This piece carries the controls inside a robot's pedestal, upright and facing a removable cover.

Datum: floor level and the robot's middle, as (x, z) in mm.

- Supports: M5 threads at (±372, 400) and (±372, 667), in a welded frame.
- Boxed units, each on two M4 screws in a level line, given by centre and screw pitch: converter (-250, 440) 144; safety controller (0, 432) 218; computer (250, 445) 194; radio (305, 625) 94; two motor drivers (±185, 625) 84.
- Circuit board at (0, 625): six M3 standoffs at x = 0 and ±110, 45 above and below.
- Cable bar on M5 posts at (±355, 535).
- Two 5.4 mm leads to tie down at (-152, 388) and (-128, 388).
- Units are changed from the front only. Their warm air must reach vents behind the panel.
- Room: x = ±385, z = 360 to 707.
- About 5 kg in all; 100 a year.

Everything mounts from one side and weighs little, so a flat sheet will do. I use galvanised steel, 2.5 mm thick and 764 x 317 mm, laser-cut with no folds and no painting.

Units must come off from the front, so their screws go into rivet nuts: 6 mm holes for M4, and 7 mm for the cable bar's M5 posts. The board's standoffs are clinched into 4.2 mm holes, which are drilled to size after cutting because the press fit depends on them.

The four support holes are 6.6 mm for M5 screws. That gives 0.8 mm each way for the welded frame's errors.

Between the upper and lower rows of units there is a free band. Two windows there, each 300 x 50 mm, let warm air through to the vents behind. The solid strip between them keeps the panel's halves joined at the middle.

Each of the two leads gets a pair of 3 x 7 mm slots for a cable tie.

CAD program (build123d, mm):

```python
"""Control panel. Carries the controls; its own y is the height above the floor"""

from build123d import *

BOTH = (-1, 1)
Z = Vector(0, 0, 1)
CLEAR = {3: 3.4, 4: 4.5, 5: 5.5, 6: 6.6, 8: 9}
RIVET_NUT_HOLE = {3: 5, 4: 6, 5: 7, 6: 9}
STANDOFF_HOLE = 4.2
TIE_SLOT = (3, 7)
PANEL_T = 2.5
GLAND = {16: (9.5, 20, 22), 12: (5.4, 15, 18)}
CONTROL_PANEL_Z = (375, 692)
CONTROL_SCREW_X = 372
CONTROL_SCREW_Z = (400, 667)
LACING_Z = 535
LACING_POST_X = (-355, 355)
MONITOR_TIE_X, MONITOR_TIE_Z = (-152, -128), 388
BAY_BOARD = (230, 100)
BOARD_HOLE_INSET = 5
BAY_BOARD_AT = (0, 625)
UNIT = {
    "Servo drive": ((106, 76, 36), {"motor": (0, 26, "Mega-Fit 2x3"), "encoder": (0, 0, "Micro-Fit 2x4"), "bus": (0, -26, "XT60"),
                                    "control": (35, 20, "Micro-Fit 2x6")}),
    "Terminal strip": ((50, 80, 40), {}),
    "Contactor": ((42, 42, 55), {"coil": (0, -14, "Micro-Fit 2x2")}),
    "Fuse holder": ((70, 28, 22), {}),
    "Precharge resistor": ((30, 22, 15), {}),
    "Speaker": ((70, 50, 26), {"bus": (-26, 0, "Micro-Fit 2x2")}),
    "Computer": ((180, 120, 55), {"bus": (-55, 0, "pluggable 3.81 4"), "lan": (-15, 0, "RJ45"), "radio": (65, 0, "RJ45")}),
    "Safety controller": ((204, 100, 60), {"chassis": (-36, -20, "pluggable 3.81 20"), "speed": (28, -20, "pluggable 3.81 10"),
                                           "front": (-20, 20, "pluggable 3.81 8"), "rear": (20, 20, "pluggable 3.81 8"),
                                           "left": (-84, 20, "pluggable 3.81 7"), "right": (-53, 20, "pluggable 3.81 7"),
                                           "supply": (64, -20, "pluggable 3.81 4")}),
    "Converter": ((130, 75, 40), {"in": (-40, 0, "pluggable 5.08 3"), "out": (40, 0, "pluggable 5.08 2")}),
    "Ethernet switch": ((90, 80, 26), {"front": (-28, 0, "RJ45"), "rear": (-28, 24, "RJ45"), "computer": (5, 24, "RJ45"),
                                       "supply": (-10, -24, "pluggable 3.81 2")}),
    "Wireless client": ((80, 100, 32),
                        {"lan": (0, -30, "RJ45"), "supply": (-25, -10, "pluggable 3.81 2"), "near": (0, 25, "SMA"), "far": (25, 25, "SMA")}),
    "Conveyor driver": ((70, 80, 28), {"motor": (0, 20, "Micro-Fit 2x4"), "bus": (0, -10, "pluggable 3.81 4")}),
}
UNIT_EAR = 7
CONTROL_UNITS = [("Converter", -250, 440), ("Safety controller", 0, 432), ("Computer", 250, 445),
                 ("Wireless client", 305, 625), ("Conveyor driver", -185, 625), ("Conveyor driver", 185, 625)]


def on(point, up, across=None):
    """A place at point whose z axis is up."""
    return Location(Plane(origin=point, z_dir=up, x_dir=across))


def rods(points, way, d, length, mode=Mode.ADD):
    with Locations(*[on(p, way) for p in points]):
        Cylinder(d / 2, length, align=(Align.CENTER, Align.CENTER, Align.MIN), mode=mode)


def holes(points, way, d, depth):
    rods(points, way, d, depth, Mode.SUBTRACT)


def rounded(xs, ys, r):
    """A rectangle with round corners, between two values on each axis; a single number reaches that far both ways."""
    (x0, x1), (y0, y1) = [v if isinstance(v, tuple) else (-v, v) for v in (xs, ys)]
    with BuildSketch(mode=Mode.PRIVATE) as outline:
        with Locations(((x0 + x1) / 2, (y0 + y1) / 2)):
            RectangleRounded(abs(x1 - x0), abs(y1 - y0), r)
    return outline.sketch


def slab(outline, z0, z1, mode=Mode.ADD):
    """An outline in x and y, from z0 to z1."""
    extrude(Plane.XY.offset(z0) * outline, amount=z1 - z0, dir=Z, mode=mode)


def tie_slots(x, y, d):
    """A cable tie passes through these two, round a bundle of width d that lies along y."""
    w, h = TIE_SLOT
    return [Pos(x + s * (d + w) / 2, y) * rounded(w / 2, h / 2, 1) for s in BOTH]


def ears(name):
    """The two screw holes of a boxed unit."""
    return [(s * (UNIT[name][0][0] / 2 + UNIT_EAR), 0) for s in BOTH]


def board_holes(size):
    x, y = (v / 2 - BOARD_HOLE_INSET for v in size)
    return [(a * x, b * y) for a in (-1, 0, 1) for b in BOTH]


def spot(place, *point):
    """Where a point of a piece lies once the piece is at its place."""
    return (place * Pos(*point)).position


with BuildPart() as panel:
    slab(rounded(CONTROL_SCREW_X + 10, CONTROL_PANEL_Z, 5), -PANEL_T, 0)
    holes([(s * CONTROL_SCREW_X, z, 0) for s in BOTH for z in CONTROL_SCREW_Z], -Z, CLEAR[6], PANEL_T)  # room for the welded frame
    holes([(x + ear, z, 0) for name, x, z in CONTROL_UNITS for ear, _ in ears(name)], -Z, RIVET_NUT_HOLE[4], PANEL_T)
    holes([(x, LACING_Z, 0) for x in LACING_POST_X], -Z, RIVET_NUT_HOLE[5], PANEL_T)
    holes([spot(Pos(*BAY_BOARD_AT), *p) for p in board_holes(BAY_BOARD)], -Z, STANDOFF_HOLE, PANEL_T)
    for s in BOTH:
        slab(rounded((s * 20, s * 320), (LACING_Z - 22, LACING_Z + 28), 10), -PANEL_T, 0, Mode.SUBTRACT)  # air passes to the vents
    for x in MONITOR_TIE_X:
        for slot in tie_slots(x, MONITOR_TIE_Z, GLAND[12][0]):
            slab(slot, -PANEL_T, 0, Mode.SUBTRACT)

result = panel.part
```
